The lid of a mower's rear control box also carries its instrument panel. Its shell lies on a box 203 mm deep, with separate end walls beginning 314.5 mm each side of the middle. Measured from the well-side face and from the box's rim, a sponge seal keeps the lid 2 mm above the rim. Two round meters need 52 mm openings at 68 mm depth, 76 mm each side of the middle, under 60 mm bezels. A stop button needs 22.3 mm at 44 mm depth and reaches 44 mm below the panel. Latch hooks use 4 mm rivets, 25.5 mm up the well-side face, 7 mm each side of ±296. Hinges use M5 bolts 14 mm up the far face, 22.5 mm each side of ±269. Each latch pulls up to 750 N. Rain and hosing; 300 a year.

Hosing and a seal decide the form: one sheet folded over from latch side to hinge side, with no joint on top. I use 2 mm DC01, laser-cut flat with every opening and given three bends. The end walls are welded on afterwards.

The lid is 66 mm high at the panel, so the button's body ends 22 mm above the rim and leaves room for its wires. The level part is 118 mm deep, and the meters' bezels end at 98 mm, so they lie flat. Beyond it the sheet slopes down 31 mm to the hinge side.

Both upright faces stop 2 mm above the rim, where the squeezed seal lies. The latches pull in the plane of the well-side face, which is stiff that way, so it needs no doubler.

The part in FreeCAD (millimetres):

```python
"""Control lid."""

import math
import FreeCAD as App
import Part
from FreeCAD import Vector

SIDES = (-1, 1)  # left, right
CLEAR = {3: 3.4, 4: 4.5, 5: 5.5, 6: 6.6, 8: 9, 10: 11, 12: 13.5}  # clearance holes
PLATE = 5
WELL = 318  # half the length of the engine well
BAY_HALF = 318  # half the width between the side plates
BOX_SHIM_T = 1.5
BOX_HALF = BAY_HALF - BOX_SHIM_T
SHEET = 2
BOX_X = WELL + PLATE  # inner wall
BOX_L = 203
SEAM = 447
LID_H = 66
LID_FLAT = 118
LID_DROP = 31
LID_GAP = 2
HINGE_Y = 269
HINGE_BOLTS = (45, 26)
HINGE_Z = SEAM + LID_GAP / 2
LATCH_Y = 296
LATCH_Z = 438
LATCH_REACH = 25
CATCH_RIVETS = (9.5, 14)
RIVET_HOLE = 4.2
METER_X = 391
METER_Y = 76
METER_HOLE = 52
BUTTON_X, BUTTON_HOLE = 367, 22.3


def folded(points, thickness, radius=None):
    """The section of a bent sheet: points on its middle line, bends of that inside radius (one thickness if none)."""
    bend = (radius or thickness) + thickness / 2
    pts = [Vector(x, 0, z) for x, z in points]
    dirs = [(b - a).normalize() for a, b in zip(pts, pts[1:])]
    normals = [Vector(-d.z, 0, d.x) for d in dirs]
    faces, starts, ends = [], [], []
    for shift in (-thickness / 2, thickness / 2):
        last = pts[0] + normals[0] * shift
        starts.append(last)
        edges = []
        for i in range(1, len(pts) - 1):
            d0, d1, n0, n1 = dirs[i - 1], dirs[i], normals[i - 1], normals[i]
            turn = math.copysign(1, n0.dot(d1))
            begin = pts[i] - d0 * (bend * math.tan(d0.getAngle(d1) / 2))
            centre = begin + n0 * (turn * bend)
            reach = shift - turn * bend
            a = centre + n0 * reach
            m = centre + (n0 + n1).normalize() * reach
            b = centre + n1 * reach
            edges += [Part.makeLine(last, a), Part.Arc(a, m, b).toShape()]
            last = b
        end = pts[-1] + normals[-1] * shift
        edges.append(Part.makeLine(last, end))
        ends.append(end)
        faces.append(edges)
    first, second = faces
    outline = first + [Part.makeLine(*ends)] + second[::-1] + [Part.makeLine(*starts)]
    return Part.Face(Part.Wire(outline))


def drill(places, axis, diameter, depth=2000):
    """Round holes along an axis, to be subtracted: so deep each way."""
    return [Part.makeCylinder(diameter / 2, 2 * depth, p - axis * depth, axis) for p in places]


LID_SLOPE = math.atan2(LID_DROP, BOX_L - LID_FLAT)


def make_battery_lid():
    h = SHEET / 2
    crease, shoulder = LID_FLAT - h * math.tan(LID_SLOPE / 2), LID_H - LID_DROP - h * math.tan((math.pi / 2 - LID_SLOPE) / 2)
    section = folded([(h, LID_GAP), (h, LID_H - h), (crease, LID_H - h), (BOX_L - h, shoulder), (BOX_L - h, LID_GAP)], SHEET)
    half = BOX_HALF - SHEET
    lid = section.translated(Vector(0, -half, 0)).extrude(Vector(0, 2 * half, 0))
    rivets = [Vector(0, s * LATCH_Y + k * CATCH_RIVETS[1] / 2, LATCH_Z + LATCH_REACH + CATCH_RIVETS[0] - SEAM) for s in SIDES for k in SIDES]
    bolts = [Vector(BOX_L, s * HINGE_Y + k * HINGE_BOLTS[0] / 2, HINGE_Z + HINGE_BOLTS[1] / 2 - SEAM) for s in SIDES for k in SIDES]
    return lid.cut(drill(rivets, Vector(1, 0, 0), RIVET_HOLE, 5) + drill(bolts, Vector(1, 0, 0), CLEAR[5], 5))


lid = make_battery_lid()
lid = lid.cut(drill([Vector(METER_X - BOX_X, s * METER_Y, 0) for s in SIDES], Vector(0, 0, 1), METER_HOLE))
lid = lid.cut(drill([Vector(BUTTON_X - BOX_X, 0, 0)], Vector(0, 0, 1), BUTTON_HOLE))

result = lid
Part.show(result)
```
